Every half inch connection on our degreaser's tank and distillate receiver needs a threaded port in a thin wall. There are eight in a machine: three for float level switches, three for ball valves, two for pipe elbows. With 20 machines that makes 160 a year.

- Wall: 2 mm stainless 304, flat, with a hole of 27 mm. The port stands on the outside.
- Fittings: taper thread R1/2 to ISO 7-1, which enters 13 mm and seals on the thread. An elbow must be able to stop at any angle. The thread needs a depth of at least 16 mm.
- The float of the level switch is 17 mm across and has to pass through the port into the vessel.
- One of the walls gets 10 mm of foam, and a spanner must still reach the fitting there.

Inside is fluorinated solvent at up to 55 °C. The pumps give 0.8 bar at most. A leak here means lost solvent.

It is a plain turned ring in stainless 304, tapped Rp1/2 right through, and welded into the wall. A parallel thread takes the taper of the fitting at any angle, and its open bore lets the 17 mm float through.

A spigot of 26.9 mm drops into the 27 mm hole and centres the boss for welding. It is 2 mm long, as thick as the wall, so it ends flush inside.

The body is 32 mm across and 20 mm high. That leaves 5.5 mm round the thread, against the wedging of the taper; the pressure itself pushes with only 0.08 N/mm² x 345 mm² = 28 N. The height puts the face 10 mm outside the foam. It also keeps the joint away from the weld: the fitting ends 13 mm deep, 7 mm short of the wall, where the thread may shrink.

The outer edge has a 0.5 mm chamfer. Bosses are tumbled, then passivated after welding.

The part in OpenSCAD (millimetres):

```openscad
// Pipe boss.

$fn = 96;

R12 = [20.96, 1.814];
SPIGOT_PLAY = 0.1;
TANK_T = 2;
BOSS_H = 20;
BOSS_EDGE = 0.5;
HALF_BOSS_D = 32;
HALF_SPIGOT = 27;

eps = 0.01;

// Round boss from z0 to z1.
module rod(d, z0, z1) {
    translate([0, 0, z0])
        cylinder(d = d, h = z1 - z0);
}

module socket(d, spigot, thread) {
    difference() {
        union() {
            // Boss with a chamfered top edge
            hull() {
                rod(d, 0, BOSS_H - BOSS_EDGE);
                rod(d - 2 * BOSS_EDGE, 0, BOSS_H);
            }
            rod(spigot - SPIGOT_PLAY, -TANK_T, eps);
        }
        rod(thread[0], -TANK_T - eps, BOSS_H + eps);
    }
}

socket(HALF_BOSS_D, HALF_SPIGOT, R12);
```
